This piece moves a reel's spool shaft to and fro, so that line lies level, and keeps the shaft from turning. Datum: spool axis along x, y down, z toward the crank.
- Driven by a 3 mm pin on a gear, circling at 8.5 mm radius about a centre at y 4.05. The gear's underside is at z 3.5, the pin's end at z 1.75.
- Stroke 20 to 22 mm, at a speed as even as possible.
- Guide rod 3 mm, at y 12, z −1.
- Shaft end 4.45 mm, with a flat 1 mm off its axis toward −z and an M2 hole 3.3 mm from the end.
- Passes an 8 mm gear shaft centred on y −8, and gear teeth that reach z −3.75 as far as y 8.8.
- Torque from the shaft: 1.15 N m.
- Greased; 50,000 a year.

A straight slot would give a stroke of only 2 × 8.5 = 17 mm and let the spool dwell at both ends. The slot is therefore S-shaped, which makes 21 mm and evens the speed. It is 3.1 mm wide, and the pin stands 1.55 mm deep in it.

Such a shape is free in a die, so the slider is zinc, cast with a slide for the shaft's socket. The socket has the shaft's flat, and a countersunk M2 screw from below holds it.

The torque presses on the guide rod with 1150 / 12 = 96 N. Its bore is reamed to 3.1 mm and is 7 mm long, with about 1 mm of metal left under the slot.

The middle is 7.2 mm wide and so passes the gear shaft with 0.4 mm to spare. Its underside at z −3.3 clears the teeth by 0.45 mm. Only the guide boss, outside the teeth, goes lower.

The part in CadQuery (millimetres):

```python
"""Slider."""

from math import cos, radians, sin, sqrt, tan
import cadquery as cq

OFFSET = 8
MODULE = 0.6
WHEEL_TEETH = 44
DRIVER_TEETH = 26
WHEEL_BEARING = 35
THROW = 8.5
PIN_ANGLE = 65
CAM_PIN = 3
SLOT_FLOOR = 1.6
WHEEL_DISTANCE = MODULE * (WHEEL_TEETH + DRIVER_TEETH) / 2
WHEEL_X, WHEEL_Y = WHEEL_DISTANCE * cos(radians(WHEEL_BEARING)), WHEEL_DISTANCE * sin(radians(WHEEL_BEARING)) - OFFSET
SLOT_X = 3.15
SLOT_Y = 3.5
SLOT_R = 2.8
SLOT_LEAN = 20
SLOT_WALL = 1.1
SLOT_END, SLOT_NOW = (SLOT_X - (y - SLOT_Y) * tan(radians(SLOT_LEAN)) for y in (THROW + 0.1, THROW * sin(radians(PIN_ANGLE))))
CAM_SLOT = [(SLOT_END, -THROW - 0.1, 0), (SLOT_X, -SLOT_Y, 0), (-SLOT_X, SLOT_Y, 0), (-SLOT_END, THROW + 0.1, 0)]
SLIDER_X = WHEEL_X + THROW * cos(radians(PIN_ANGLE)) + SLOT_NOW
GUIDE, GUIDE_D, SLIDER_SCREW, SLIDER_HALF = (12, -1), 3, -6.3, 3.3  # the guide rod's y and z, and its diameter; the screw's x; half the middle's height
SHAFT_D = 4.45
SHAFT_X = SLIDER_X - 3
SHAFT_TAIL = (7.5, 1)


def band(r):
    """The outline at a distance r around the path of the cam pin."""
    path = cq.Wire.makePolygon([cq.Vector(*p) for p in CAM_SLOT]).fillet(SLOT_R)
    return cq.Workplane("XY").newObject(path.offset2D(r)).toPending()


def block(x0, x1, y0, y1, r, bottom):
    """A rounded block, drafted both ways from the parting."""
    plan = cq.Sketch().rect(x1 - x0, y1 - y0).vertices().fillet(r)
    parting = cq.Workplane("XY", origin=((x0 + x1) / 2, (y0 + y1) / 2, SLIDER_HALF - 2))
    upper = parting.placeSketch(plan).extrude(2, taper=0.5)
    lower = parting.placeSketch(plan).extrude(bottom - (SLIDER_HALF - 2), taper=1.5)
    return upper.union(lower)


def slider_socket():
    r, flat = SHAFT_D / 2 + 0.1, -SHAFT_TAIL[1] - 0.08
    w = sqrt(r**2 - flat**2)
    return (
        cq.Workplane("YZ", origin=(-10.5, 0, 0))
        .moveTo(w, flat)
        .threePointArc((0, r), (-w, flat))
        .close()
        .extrude(10.5 - (SLIDER_X - SHAFT_X - 0.1), taper=0.5)
    )


def slider_casting():
    walls = (
        band(CAM_PIN / 2 + 0.05 + SLOT_WALL)
        .extrude(2, taper=0.5)
        .mirror("XY", union=True)
        .translate((0, WHEEL_Y, SLIDER_HALF - 2))
    )
    slot = band(CAM_PIN / 2 + 0.05).extrude(4 - SLOT_FLOOR).translate((0, WHEEL_Y, SLOT_FLOOR))
    return (
        walls
        .union(block(-10, 2, -3.6, 3.6, 0.8, -SLIDER_HALF))
        .union(block(-5, 2, GUIDE[0] - 2.8, GUIDE[0] + 2.8, 0.5, -4))
        .cut(slot)
        .cut(slider_socket())
    )


guide_hole = cq.Workplane("YZ", origin=(2.1, *GUIDE)).circle((GUIDE_D + 0.1) / 2).extrude(-9.5)

result = (
    slider_casting()
    .cut(guide_hole)
    .copyWorkplane(cq.Workplane("YX", origin=(SLIDER_SCREW, 0, -SLIDER_HALF)))
    .cskHole(2.2, 4.5, 90, depth=3)
)
```
